A posable toy robot needs 100,000 chest shells a year, each closing the front of a torso round the neck and both shoulder pivots. With x from the middle, y back from the seam with the back shell and z up from the floor, the neck has a radius of 10.5 mm where the torso holds it, a 13 mm radius flange below z 91.7, an 18 mm radius shoulder resting at z 93.6 and a 3 mm key in front; each pivot is 7.8 mm thick, on an axis through x ±36.5, z 89 that rises 19 degrees outward, and needs a 2.2 mm wall whose outer face is 8.6 mm inward of that point; pelvis lugs fill the 2 mm before the seam at x ±23, z 64.4. Only two screws may show, from behind at those lugs, yet the seam must stay shut at neck and pivots while a child presses the head with 70 N or twists an arm with 1.7 N m; raised breast, bib, belt and badge shapes are wanted.

Two screws at the waist leave the top of the seam free to gape, just where neck and pivots push on it. So a staple grows back from the chest on each side between neck and shoulder, and snaps over a barb under the back shell's deck.

I mould the shell in ABS along y, with 1.6 mm walls. The room between the staple's legs is open downward, so that a slide can form it. Its legs dip 0.6 mm over about 13 mm. At 1.56 mm thick by the root, that strains them 1.5 x 1.56 x 0.6 / 13.2² = 0.8%, which ABS bears. The bar passes the barb by 0.2 mm before the seam shuts, so it always drops in.

Half bores of 8 mm take the pivots, and a deck under the neck traps its flange. A slot holds the key, so the head faces forward.

The breast, bib and badge stand 1, 1.8 and 2 mm proud. Pockets behind them keep the wall even and avoid sink marks. Pegs near z 77.5 line up the halves.

CAD program (build123d, mm):

```python
"""Chest."""

import math
from functools import cache
from build123d import *

FRONT, REAR = -1, 1
LEFT, RIGHT = 1, -1
WALL = 1.6
WEB, FILL = 1, 3.2  # a web ties a boss to the wall; one that stands within 1 of the wall is joined to it
SHELL_SLOPE = math.tan(math.radians(1.2))  # draft of the shells
RIB_SLOPE = math.tan(math.radians(0.7))  # draft of ribs and bosses
PIN_SLOPE = math.tan(math.radians(0.55))  # draft of core pins
LEAD_IN = 0.3
GAP = 0.1  # between pieces that lie in one another
LIP_H, LIP_IN, REBATE_IN = 0.7, 0.85, 0.8  # stepped lip at the seams
FLANK = 1.3  # run to rise of the bevel round a raised plate
PLAY = 0.2  # between a moulded pin and the eye that turns on it
PILOT, CLEAR, RECESS_D, BOSS_D, TUBE_D, SEAT = 1.85, 2.5, 4.7, 4.6, 7.0, 1.4
NECK_R, NECK_Z = 18, 93.6
SPIGOT_R, SPIGOT_FLANGE_R, DECK_Z = 10.5, 13, 92  # the neck's hold in the torso
KEY_W = 3  # keeps the head facing forward
HEIGHT = 160
TORSO = ((43, 27.4, 30.4, 26, 2.5, 2.1), (54, 27.8, 31.4, 26.2, 2.5, 2.1), (66, 28.6, 32.7, 26.5, 2.5, 2.1), (76, 30.1, 31.7, 26.5, 2.4, 2.2),
         (86, 29.1, 27.4, 26, 2.3, 2.3), (93, 26.6, 21.7, 25, 2.3, 2.5), (98, 23.6, 14.7, 23, 2.3, 2.7), (100.8, 20.3, 8, 17, 2.3, 2.7))
PACK = ((56, 19.8, 0, 29, 2, 6), (63, 21, 0, 31.8, 2, 6), (77, 21.5, 0, 33, 2, 6), (91, 21.5, 0, 32.7, 2, 6), (96, 21, 0, 31, 2, 6),
        (99.2, 19.8, 0, 26, 2, 6), (100.6, 18, 0, 20, 2, 5))
PELVIS = ((16, 26, 6, 6, 4, 4), (17.7, 26, 15.5, 15.5, 4, 4), (22, 26, 21, 20.8, 4, 4), (27, 26, 24, 23, 4, 4), (34, 26, 25.3, 23.8, 4, 4),
          (41, 25.6, 26, 24, 3.7, 3.4), (47, 25.5, 27.6, 24.2, 2.8, 2.8), (53, 25.9, 29.3, 24.3, 2.45, 2.1), (58, 26.1, 29.9, 24.4, 2.45, 2.05))
WAIST_Z, PELVIS_TOP = 56, PELVIS[-1][0]
HEM = ((0, 46), (7, 47.3), (14, 50.7), (19, 53.9), (23.5, 55.6), (29, WAIST_Z))
BELT, BELT_H = ((0, 52.5), (8.5, 53.9), (18.5, 58.7), (25.5, 61.3), (27.6, 61.7)), 0.9
BAND, BAND_PROUD = ((0, 54), (9, 56), (17.5, 61), (25, 68), (28.6, 72.5)), 0.4
BREAST, BREAST_H = ((0, 55.3), (6.5, 56.8), (12, 62), (18, 68.3), (24.5, 74.5), (29.3, 79)), 1.0
BIB, BIB_H = ((0, 81), (8, 82), (15.2, 85.3), (20.3, 90.5), (22.5, 96.5)), 1.8
COLLAR_R, COLLAR_H = 21.3, 2.4
BADGE, BADGE_H = ((5, 45), (9.6, 52), (6.8, 58)), 2
POCKET_RIM, POCKET_TOP, BADGE_POCKET = 2.4, 97.5, ((3.4, 47.8), (7.2, 52), (5.5, 55.2))  # behind the plates, so that the wall stays even
WAIST_SCREWS = ((23, 64.4), (-23, 64.4))
WAIST_LUG_T = 2
TORSO_PEGS = ((22, 77.5), (-22, 77.5))
STAPLE_X, STAPLE_Z, STAPLE_LEG, STAPLE_BAR, STAPLE_ROOT = (13.7, 19.6), (90.45, 91.7), 1.3, 2.5, -13
CATCH_Y, BARB_H, BARB_RAMP = 13, 0.6, 4
CATCH_ROOM = 0.2  # the staple's bar passes the barb by this before the seam shuts
PEG_D = 2.2
SHOULDER_X, SHOULDER_Z, SHOULDER_TILT = 36.5, 89, 19
CUFF_FACE = 8.6
CUFF_R = 15
CUFF_WALL = 2.2
PIVOT_D = 8


def bearing(a, b):
    return math.degrees(math.atan2(b[1] - a[1], b[0] - a[0]))


def spot(axis, station, a, b):
    """A point at a station on an axis, with its two other coordinates in their usual order."""
    return Vector({"x": (station, a, b), "y": (a, station, b), "z": (a, b, station)}[axis])


def post(axis, at, d, small, large, slope=RIB_SLOPE):
    """A boss or core pin: d across at the station small, and widening by its draft toward large."""
    start, way = spot(axis, small, *at), spot(axis, large - small, 0, 0)
    if not slope:
        return Solid.make_cylinder(d / 2, way.length, Plane(start, z_dir=way))
    return Solid.make_cone(d / 2, d / 2 + slope * way.length, way.length, Plane(start, z_dir=way))


def hole(axis, at, d, start, end):
    return post(axis, at, d, start, end, 0)


def pilot(axis, at, d, mouth, floor):
    """A cored hole with draft, d across where a screw grips it, just inside its mouth."""
    way = math.copysign(1, mouth - floor)
    return post(axis, at, d - 2 * PIN_SLOPE * (abs(mouth - floor) - 2), floor, mouth + way, PIN_SLOPE)


def peg(axis, at, d, root, tip, slope=0):
    """A pin with a lead-in at its tip, where it is d across."""
    pin = post(axis, at, d, tip, root, slope)
    return pin.chamfer(LEAD_IN, None, pin.faces().sort_by(Axis((0, 0, 0), spot(axis, tip - root, 0, 0)))[-1].edges())


def rib(axis, across, high, small, large, slope=RIB_SLOPE):
    """A rib or window of a square section, widening by its draft from the station small toward large."""
    (a0, a1), (b0, b1), grow = sorted(across), sorted(high), slope * abs(large - small)
    ends = [Wire.make_polygon([spot(axis, s, a, b) for a, b in ((a0 - g, b0 - g), (a1 + g, b0 - g), (a1 + g, b1 + g), (a0 - g, b1 + g))]) for s, g in ((small, 0), (large, grow))]
    planes = [Face(Wire.make_polygon([p.center() for p in (a, b, d, c)])) for (a, b), (c, d) in zip(*[list(zip(v, v[1:] + v[:1])) for v in (list(w.vertices()) for w in ends)])]
    return Solid(Shell([*planes, *map(Face, ends)])).fix()


def block(x, y, z):
    (x0, x1), (y0, y1), (z0, z1) = sorted(x), sorted(y), sorted(z)
    return Solid.make_box(x1 - x0, y1 - y0, z1 - z0, Plane((x0, y0, z0)))


def prism(axis, start, end, *runs, lean=(0, 0)):
    """An outline drawn along an axis, leaning for draft. Its runs are joined by lines; a run of three points or more is a curve."""
    runs = [[spot(axis, start, *p) for p in run] for run in runs]
    edges = [Edge.make_spline(run) if len(run) > 2 else Edge.make_line(*run) for run in runs if len(run) > 1]
    edges += [Edge.make_line(a[-1], b[0]) for a, b in zip(runs, runs[1:] + runs[:1])]
    return Solid.extrude(Face(Wire(edges)), spot(axis, end - start, *[k * abs(end - start) for k in lean]))


def corners(*points):
    return [[p] for p in points]


def both_sides(half):
    """An outline's left half, and its mirror image before it."""
    return [(-x, z) for x, z in reversed(half) if x] + list(half)


def turned(axis, profile, arc=360):
    """A profile of (radius, station) turned about x, y or z, starting from the plane y = 0 (for y itself, z = 0)."""
    lay = {"x": lambda r, s: (s, 0, r), "y": lambda r, s: (r, s, 0), "z": lambda r, s: (r, 0, s)}[axis]
    return Solid.revolve(Face(Wire.make_polygon([lay(r, s) for r, s in profile])), arc, Axis((0, 0, 0), spot(axis, 1, 0, 0)))


def full_round(angle, fullness):
    """A point on a unit circle of fullness 2, or on a squarer outline of a higher one."""
    c, s = math.cos(angle), math.sin(angle)
    k = (abs(c) ** fullness + abs(s) ** fullness) ** (-1 / fullness)
    return c * k, s * k


def even(rows, count):
    """Rows at even steps, on curves that pass through the given ones and never overshoot them."""
    steps = [math.dist(a[:4], b[:4]) for a, b in zip(rows, rows[1:])]
    rates = [[(v - u) / h for u, v in zip(a, b)] for a, b, h in zip(rows, rows[1:], steps)]
    slopes = [rates[0], *([2 * p * q / (p + q) if p * q > 0 else 0 for p, q in zip(a, b)] for a, b in zip(rates, rates[1:])), rates[-1]]
    out = []
    for i in range(count):
        s, k = i * sum(steps) / (count - 1), 0
        while k < len(steps) - 1 and s > steps[k]:
            s, k = s - steps[k], k + 1
        t, h = s / steps[k], steps[k]
        out.append([(1 + 2 * t) * (1 - t) ** 2 * a + t * (1 - t) ** 2 * h * p + t * t * (3 - 2 * t) * b + t * t * (t - 1) * h * q
                    for a, b, p, q in zip(rows[k], rows[k + 1], slopes[k], slopes[k + 1])])
    return out


def sunk(sections, depth, centre, closed=False):
    """The sections of a loft, moved inward square to its surface."""
    out = []
    for i, section in enumerate(sections):
        before, after, last = sections[max(i - 1, 0)], sections[min(i + 1, len(sections) - 1)], len(section) - 1
        out.append([])
        for j, p in enumerate(section):
            along = section[(j + 1) % len(section)] - section[j - 1] if closed else section[min(j + 1, last)] - section[max(j - 1, 0)]
            if not closed and j in (0, last):
                along = Vector(0, 1, 0)
            normal = along.cross(Vector(1, 0, 0) if closed and i == 0 else after[j] - before[j]).normalized()
            out[-1].append(p + normal * math.copysign(1, normal.dot(centre - p)) * depth)
    return out


def half_loft(sections, side, inset, past, centre, axis):
    """A body on one side of the seam y = 0, set in from the skin and running past the seam if it is a shell's room."""
    wires, last = [], len(sections) - 1
    for i, section in enumerate(sunk(sections, inset, centre)):
        points = [list(p) for p in section]
        points[0][1] = points[-1][1] = -side * past
        for p in points:  # its flat ends have draft, and the sections stay between them
            low, high = (list(sections[k][0])[axis] + up * (inset + RIB_SLOPE * side * p[1]) for k, up in ((0, 1), (last, -1)))
            p[axis] = low if i == 0 else high if i == last else min(max(p[axis], low + 0.25 * i), high - 0.25 * (last - i))
        wires.append(Wire([Edge.make_spline(points, parameters=list(range(len(points))))]))
    skin = Shell.make_loft(wires).face()
    edges = skin.edges().sort_by(lambda e: abs(e.position_at(0.5).Y + side * past))
    chords = [Edge.make_line(e @ 0, e @ 1) for e in edges[2:]]
    return Solid(Shell([skin, Face(Wire([*edges[:2], *chords])), *[Face(Wire(pair)) for pair in zip(edges[2:], chords)]])).fix()


@cache
def trunk(rows, side, inset=0.0, past=0.0):
    sections = []
    for z, wide, front, back, full_front, full_back in even(rows, 20):
        deep, fullness = (front, full_front) if side == FRONT else (back, full_back)
        sections.append([Vector(c * (wide - SHELL_SLOPE * deep * s), side * deep * s, z) for c, s in (full_round(j * math.pi / 20, fullness) for j in range(21))])
    return half_loft(sections, side, inset, past, Vector(0, 0, (rows[0][0] + rows[-1][0]) / 2), 2)


def seam_face(body, way, start=0.0):
    """The flat face of a half body on its seam, drawn out along way."""
    way = Vector(way)
    seam = max((f for f in body.faces().filter_by(GeomType.PLANE) if abs(f.normal_at().dot(way.normalized())) > 0.99), key=lambda f: f.area)
    return Solid.extrude(seam.moved(Location(way.normalized() * start)), way)


def seam_step(body, carries_lip, heights=(0, HEIGHT), way=(0, 1, 0), wall=WALL):
    """Between two heights, one half of a shell carries a lip, and the other the rebate that takes it."""
    way = Vector(way)
    if carries_lip:
        ring = seam_face(body(LIP_IN), way * LIP_H) - seam_face(body(wall + 0.1), way * (LIP_H + 2), -1)
    else:
        ring = seam_face(body(REBATE_IN), way * (LIP_H + 1 + GAP), -1) - seam_face(body(wall + 0.2), way * (LIP_H + 4), -2)
    play = 0 if carries_lip else GAP
    add(ring & block((-50, 50), (-50, 50), (heights[0] - play, heights[1] + play)), mode=Mode.ADD if carries_lip else Mode.SUBTRACT)


def outward(axis, at, middle, wide, small, large):
    """A rib from a boss's axis out to the wall, away from the shell's middle."""
    about = Axis.X if axis == "x" else Axis.Y.reverse()
    return rib(axis, (0, 6), (-wide / 2, wide / 2), small, large).rotate(about, bearing(middle, at)).moved(Location(spot(axis, 0, *at)))


def screw_bosses(places, middle, side, web, face=0.0):
    """Front: a boss for each screw. Rear: the tube that sinks its head. A web ties each to the wall."""
    d = BOSS_D if side == FRONT else TUBE_D
    return [part for at in places for part in (post("y", at, d, side * face, side * 36), outward("y", at, middle, web, side * face, side * 36))]


def recesses(places, face=0.0, more=0.0):
    return [post("y", at, RECESS_D + 2 * more, face + SEAT - more, 45) for at in places]


def screw_holes(places, depths, side, face=0.0):
    if side == FRONT:
        return [pilot("y", at, PILOT, -face, -face - depth) for at, depth in zip(places, depths)]
    return [hole("y", at, CLEAR, -2, face + 2) for at in places] + recesses(places, face)


def on_skin(body, side, x, z):
    """The point of a half body's skin that lies before or behind (x, z), and its normal."""
    return max(body.find_intersection_points(Axis((x, 0, z), (0, side, 0))), key=lambda hit: side * hit[0].Y)


def bevelled(body, height, hits, inward, closed=False):
    """A layer of that height on a skin, parted along a bevel through points on the skin."""
    marks = list(range(len(hits) + closed))
    path = Edge.make_spline([p for p, _ in hits], periodic=closed)
    slants = [(p, n + path.tangent_at(path.param_at_point(p)).cross(n).normalized() * inward * FLANK) for p, n in hits]
    bevel = Face.make_surface_from_curves(*[Edge.make_spline([p + slant * rise for p, slant in slants], periodic=closed, parameters=marks) for rise in (-1.1, height + 0.7)])
    return Compound((body(-height, 0) - body(0.3, 1)).split(bevel, Keep.ALL)).solids()


def shoulder_place(hand):
    """At the side hinge's centre, with x along the swing axis."""
    return Pos(hand * SHOULDER_X, 0, SHOULDER_Z) * Rot(0, -hand * SHOULDER_TILT, 0)


def on_shoulders(profile):
    """A profile of (radius, depth from the side hinge) turned about each swing axis."""
    return [shoulder_place(hand) * turned("x", [(r, -hand * deep) for r, deep in profile]).rotate(Axis.X, 180) for hand in (LEFT, RIGHT)]


def cuffs(inset=0.0, wall=0.0):
    r, face = CUFF_R - inset, CUFF_FACE + max(wall, inset)
    return on_shoulders([(0, face - 0.2), (r - 2.1, face - 0.2), (r, face + 1.9), (r + 1, face + 9), (r - 4, face + 12), (0, face + 12)])


def armholes(wall=0.0):
    """All that lies beyond the cuffs' faces."""
    face = CUFF_FACE + wall
    return on_shoulders([(0, face), (CUFF_R + 6, face + 0.6), (CUFF_R + 6, 0), (0, 0)])


def raised(side, height, outline):
    return trunk(TORSO, side, -height) & outline


def plate(side, height, edge, up):
    """A raised plate on the torso: all that lies above or below a bevelled edge which runs from seam to seam."""
    hits = [on_skin(trunk(TORSO, side), side, x, z) for x, z in edge]
    hits.append((Vector(hits[-1][0].X + 0.7, -side * 3, hits[-1][0].Z), Vector(1, 0, 0)))
    hits = [(Vector(-p.X, p.Y, p.Z), Vector(-n.X, n.Y, n.Z)) for p, n in hits[:0:-1]] + hits
    return max(bevelled(lambda inset, past: trunk(TORSO, side, inset, past), height, hits, side * up), key=lambda part: up * part.center().Z)


def torso_notches(side):
    """The hem, the neck's seat and the pivots' bores."""
    if side == FRONT:
        hem = prism("y", 2, -45, both_sides(HEM), *corners((45, WAIST_Z), (45, 20), (-45, 20), (-45, WAIST_Z)), lean=(0, -RIB_SLOPE))
    else:
        hem = prism("y", -2, 45, *corners((45, WAIST_Z), (45, 20), (-45, 20), (-45, WAIST_Z)), lean=(0, -RIB_SLOPE))
    collar = turned("z", [(0, DECK_Z - 1), (SPIGOT_R + GAP, DECK_Z - 1), (SPIGOT_R + GAP, NECK_Z), (NECK_R + GAP, NECK_Z + 0.4), (NECK_R + GAP, 99.3), (NECK_R + 3, 101.8), (NECK_R + 3, 120), (0, 120)])
    key = rib("y", (-KEY_W / 2 - GAP, KEY_W / 2 + GAP), (DECK_Z - 1, NECK_Z + 1), -SPIGOT_FLANGE_R, 0)
    bores = on_shoulders([(0, -20), (PIVOT_D / 2, -20), (PIVOT_D / 2, CUFF_FACE + CUFF_WALL + 1), (0, CUFF_FACE + CUFF_WALL + 1)])
    return [hem, collar, *bores, *([key] if side == FRONT else [])]


def chest_pockets(wall=WALL, more=0.0):
    """The room behind the breast, the bib and the badge."""
    pockets = []
    for edge, height in ((BREAST, BREAST_H), (BIB, BIB_H)):
        ends = []
        for y in (1, -40):
            grow = more + SHELL_SLOPE * (y + 25)
            line = [Vector(x, y, z) for x, z in both_sides([(x + grow * bool(x), z + POCKET_RIM - grow) for x, z in edge[:-1]])]
            top = [Vector(s * (line[-1].X - 2), y, POCKET_TOP + grow) for s in (LEFT, RIGHT)]
            ends.append(Wire([Edge.make_spline(line), *Wire.make_polygon([line[-1], *top, line[0]], close=False).edges()]))
        pockets.append(trunk(TORSO, FRONT, wall - height, 0.5) & Solid.make_loft(ends, ruled=True))
    outline = prism("y", -20, -40, *corners(*both_sides([(x + more, z + math.copysign(more, z - BADGE[1][1])) for x, z in BADGE_POCKET])))
    return [*pockets, trunk(TORSO, FRONT, wall - BADGE_H) & outline]


def staple_window(s, start, end):
    """The room between a staple's legs, open downward."""
    return block((s * (STAPLE_X[0] + STAPLE_LEG), s * (STAPLE_X[1] - STAPLE_LEG)), (start, end), (0, DECK_Z + 1))


def staple_ribs(side):
    """Under the deck: in front they carry the staples, and behind they go on beyond each barb."""
    if side == FRONT:
        return [rib("y", (s * (STAPLE_X[0] - 0.15), s * (STAPLE_X[1] + 0.15)), (STAPLE_Z[0] - 0.15, DECK_Z + 0.5), 0, -36) - staple_window(s, STAPLE_ROOT, 1) for s in (LEFT, RIGHT)]
    return [rib("y", barb_span(s), (STAPLE_Z[1] - BARB_H, DECK_Z + 0.5), CATCH_Y + STAPLE_BAR + 0.8, 36) for s in (LEFT, RIGHT)]


def staple(s):
    return rib("y", [s * x for x in STAPLE_X], STAPLE_Z, CATCH_Y + STAPLE_BAR, -0.5, PIN_SLOPE) - staple_window(s, -1, CATCH_Y + CATCH_ROOM)


def barb_span(s):
    return s * (STAPLE_X[0] + STAPLE_LEG + PLAY), s * (STAPLE_X[1] - STAPLE_LEG - PLAY)


def barb(s):
    tip, root = STAPLE_Z[1] - BARB_H, DECK_Z + 0.3
    return prism("x", *barb_span(s), *corners((CATCH_Y - 0.6 - BARB_RAMP, root), (CATCH_Y - 0.6, tip), (CATCH_Y, tip), (CATCH_Y, root)))


def torso_half(side, panels, fittings, holes):
    with BuildPart() as room:
        add([trunk(TORSO, side, WALL, 2), *([trunk(PACK, side, WALL, 2.5)] if side == REAR else chest_pockets())])
        add([cuff & block((-50, 50), (-side * 1.5, side * 45), (50, SHOULDER_Z - 1)) for cuff in cuffs(WALL, 1)])
        add(armholes(CUFF_WALL), mode=Mode.SUBTRACT)
        add(rib("y", (-30, 30), (DECK_Z + 0.1, DECK_Z + 1.3), 0, side * 36), mode=Mode.SUBTRACT)  # deck under the neck
        add(screw_bosses(WAIST_SCREWS, (0, WAIST_SCREWS[0][1]), side, WEB if side == FRONT else FILL, WAIST_LUG_T) + staple_ribs(side) + fittings, mode=Mode.SUBTRACT)
        add([rib("y", (0.95 * x - 0.45, 0.95 * x + 0.45), (PELVIS_TOP + 0.03, z), side * (WAIST_LUG_T + 0.7), side * 36) for x, z in WAIST_SCREWS], mode=Mode.SUBTRACT)  # they stand on the pelvis
        add([post("y", at, PEG_D + (1.2 if side == FRONT else 2), 0, side * 36) for at in TORSO_PEGS], mode=Mode.SUBTRACT)
    with BuildPart() as shell:
        add(trunk(TORSO, side))
        for panel in panels:
            add(panel)
        add([cuff & block((-50, 50), (0, side * 45), (50, 110)) for cuff in cuffs()])
        seam_step(lambda inset: trunk(TORSO, side, inset), side == FRONT, (WAIST_Z - 1, 70))
        add(armholes(), mode=Mode.SUBTRACT)
        add(room.part, mode=Mode.SUBTRACT)
        add(torso_notches(side), mode=Mode.SUBTRACT)
        add(screw_holes(WAIST_SCREWS, (13, 13), side, WAIST_LUG_T) + holes, mode=Mode.SUBTRACT)
        if side == FRONT:
            add([*[peg("y", at, PEG_D, -1, 2.8, PIN_SLOPE) for at in TORSO_PEGS], staple(LEFT), staple(RIGHT)])
        else:
            add([barb(LEFT), barb(RIGHT)])
            add([pilot("y", at, PEG_D + 1.5 * GAP, 0, 15) for at in TORSO_PEGS], mode=Mode.SUBTRACT)
    return shell.part


with BuildPart() as badge:
    with BuildSketch(Plane.XZ.offset(30.5)):
        Polygon(*both_sides(BADGE), align=None)
    extrude(amount=4.2, taper=30)
panels = [plate(FRONT, BELT_H, BELT, -1), plate(FRONT, BAND_PROUD, BAND, 1), plate(FRONT, BREAST_H, BREAST, 1), plate(FRONT, BIB_H, BIB, 1),
          raised(FRONT, COLLAR_H, post("z", (0, 0), 2 * COLLAR_R - 1, 101.2, 88, 0.1)), raised(FRONT, BADGE_H, badge.part)]

result = torso_half(FRONT, panels, [], [])
```
